- Keeps flame heat and sparks off the flank of an aluminium gear casing on a cutting carriage.
- Datum: x along the rail, z up from the rail's underside; the axle crosses at x 0, z 37.
- It lies on two machined faces of the casing, both 3 outside its flank: a ring of 42 diameter about the axle, and a pad of 12 diameter round an M4 tapped hole at x 55.4, z 47.1. A round boss of 34 diameter stands 1.9 out of the ring.
- A 67 diameter wheel turns 3.5 outside these two faces.
- Cover at least x −25 to 85 at z 15, and up to z 90 at x 35.
- The carriage sometimes runs on bare plate, with the axle only 33.5 above it; nothing may drag.
- The flame starts outside the wheel, as near as 13 when the torch is tilted.
- 400 a year.

The shield has 3.5 mm between casing and wheel, so it is one flat sheet. I take 1.9 mm stainless 304, which leaves 1.6 to the wheel. It stands sparks that would pit aluminium, and it needs no paint that could burn off. Laser cutting gives the outline and both holes without a tool.

The large hole is 34.3, an easy fit over the boss, which locates the sheet. One M4 screw through a 4.5 hole then stops it turning.

The lower edge is at z 6, or 31 below the axle. On bare plate that still leaves 33.5 − 31 = 2.5 mm. The outline runs from x −30 to 97.5 at its widest and up to z 102.8, with rounded corners.

The part in FreeCAD (millimetres):

```python
"""Heat shield, drawn flat: X is x along the rail, Y is the height z, and Z runs from the casing out to the wheel."""

import math
import FreeCAD as App
import Part
from FreeCAD import Vector

RAIL_T = 3.04
RIB_H = 3
RAIL_TOP = RAIL_T + RIB_H
TREAD_D = 62
AXLE_Z = RAIL_TOP + TREAD_D / 2
SLOPE = 30
SHIELD_T = 1.9
SHIELD_PILOT_D = 34
SHIELD_SCREW = (53, -19)
SHIELD_Z = 6  # clears the plate when the wheels run on it
BODY = App.Placement(Vector(0, 0, AXLE_Z), App.Rotation(Vector(0, 1, 0), -SLOPE))


def side_point(point, y=0):
    return Vector(point[0], y, point[1])


def from_body(point):
    return BODY.multVec(point)


def outline(points):
    """A closed outline through points (x, y), or (x, y, radius) at a rounded corner."""
    corners = []
    for before, point, after in zip(points[-1:] + points[:-1], points, points[1:] + points[:1]):
        here = Vector(*point[:2])
        back, on = (Vector(*before[:2]) - here).normalize(), (Vector(*after[:2]) - here).normalize()
        if len(point) < 3 or not point[2]:
            corners.append([here])
            continue
        half = back.getAngle(on) / 2
        reach, rise = point[2] / math.tan(half), point[2] / math.sin(half) - point[2]
        corners.append([here + back * reach, here + (back + on).normalize() * rise, here + on * reach])
    edges = []
    for corner, following in zip(corners, corners[1:] + corners[:1]):
        if len(corner) == 3:
            edges.append(Part.Arc(*corner).toShape())
        if (following[0] - corner[-1]).Length > 1e-6:
            edges.append(Part.LineSegment(corner[-1], following[0]).toShape())
    return Part.Face(Part.Wire(edges))


screw = from_body(side_point(SHIELD_SCREW))
shield = outline(
    [(-24, SHIELD_Z, 4), (99, SHIELD_Z, 2), (40.5, 103.5, 2), (-30, 63, 8), (-30, 20, 8)]
).extrude(Vector(0, 0, SHIELD_T))
pilot_hole = Part.makeCylinder(SHIELD_PILOT_D / 2 + 0.15, SHIELD_T + 2, Vector(0, AXLE_Z, -1))
screw_hole = Part.makeCylinder(4.5 / 2, SHIELD_T + 2, Vector(screw.x, screw.z, -1))
shield = shield.cut(pilot_hole).cut(screw_hole)

result = shield
Part.show(result)
```
